To even out a pump's pulses, a gas chamber is needed on top of a liquid block 140 mm square, parted from it by a PTFE membrane whose folds hold 11 mL of gas. Above the block's top face a spigot of 127.8 mm rises by 3 mm and carries the membrane, which is 1.5 mm thick, is clamped outside a circle of 112 mm and tends to creep; its 52 mm hub may move 5 mm up or down from there, and the pressure acts as if on a circle of 82 mm. With the hub at its lowest, nitrogen is charged to 2.4 bar through a G1/8 valve on top; the liquid runs at 3 bar and may reach 5, four M8 rods at the corners of a 104 mm square hold the stack together, acid fumes surround it, and we build 20 a year.

More gas means smaller pulses, but the hub shouldn't strike the dome in service. The room round the central boss is therefore 13 mm deep, which with the membrane down gives about 115 mL, folds included. At 5 bar this shrinks to 115 x 3.4 / 6 = 65 mL in absolute pressures, and the hub rises by 50 mL / 5280 mm² = 9.5 mm of its 10.

The boss is 52 mm wide, like the hub, and its face lies 9.5 mm above the block. If the gas is lost, the hub lands flat on it after 5 mm of upward travel.

The seat for the membrane is 4.3 mm deep against 4.5 mm of spigot and PTFE, and so squeezes the rim by 0.2 mm. An O-ring in a groove behind the rim keeps pressing when the PTFE creeps.

Only nitrogen touches the inside, so PP will do, milled from plate. At 45 mm thickness, 32 mm remain over the gas: as a disc held at the rods, it sees at most 1.24 x 0.5 MPa x 73.5² / 32² = 3.3 MPa, roughly doubled at the central gas hole.

The part in FreeCAD (millimetres):

```python
"""Damper dome."""

import FreeCAD as App
import Part
from FreeCAD import Vector


def row(count, pitch, centre=0):
    return [centre + (k - (count - 1) / 2) * pitch for k in range(count)]


def grid(us, vs):
    return [(u, v) for u in us for v in vs]


FACE_GROOVE = (1.35, 0.75)  # width and depth for an O-ring between two faces, in cords
G18 = 9.728
PORT_DEPTH = 15
PUMP_SIDE = 140
CHAMBER_D = 112
DIAPHRAGM_D = 128
DIAPHRAGM = 1.5
PISTON_D = 52
DIAPHRAGM_SEAL = (118, 3)
RIM_SQUEEZE = 0.2
SPIGOT = 3
TIE_RODS = grid(row(2, 104), row(2, 104))
DAMPER_DOME = 45
DAMPER_TRAVEL = 5
DAMPER_GAS = 13


def slab(width, height, zs, r):
    """A rectangle with corner radius r, extruded through zs."""
    box = Part.makeBox(width, height, zs[1] - zs[0], Vector(-width / 2, -height / 2, zs[0]))
    middle = (zs[0] + zs[1]) / 2
    corners = [e for e in box.Edges if abs(e.CenterOfMass.z - middle) < 1e-6]
    return box.makeFillet(r, corners)


def disc(d, zs, point=(0, 0)):
    return Part.makeCylinder(d / 2, zs[1] - zs[0], Vector(point[0], point[1], zs[0]))


def ring(outside, inside, zs):
    return disc(outside, zs).cut(disc(inside, zs))


def face_groove(seal, z):
    """For an O-ring in the face at z. The outer wall backs the ring against the pressure."""
    bore, cord = seal
    width, depth = (share * cord for share in FACE_GROOVE)
    outside = bore + cord + cord
    return ring(outside, outside - 2 * width, (z, z + depth))


part = slab(PUMP_SIDE, PUMP_SIDE, (0, DAMPER_DOME), 8)
part = part.cut(disc(DIAPHRAGM_D, (0, SPIGOT + DIAPHRAGM - RIM_SQUEEZE)))
part = part.cut(face_groove(DIAPHRAGM_SEAL, SPIGOT + DIAPHRAGM - RIM_SQUEEZE))
part = part.cut(disc(CHAMBER_D, (0, SPIGOT + DIAPHRAGM + DAMPER_TRAVEL)))
part = part.cut(ring(CHAMBER_D, PISTON_D, (0, DAMPER_GAS)))
part = part.cut(disc(5, (0, DAMPER_DOME)))
part = part.cut(disc(G18, (DAMPER_DOME - PORT_DEPTH, DAMPER_DOME)))
for point in TIE_RODS:
    part = part.cut(disc(9, (0, DAMPER_DOME), point))

result = part.removeSplitter()
Part.show(result)
```
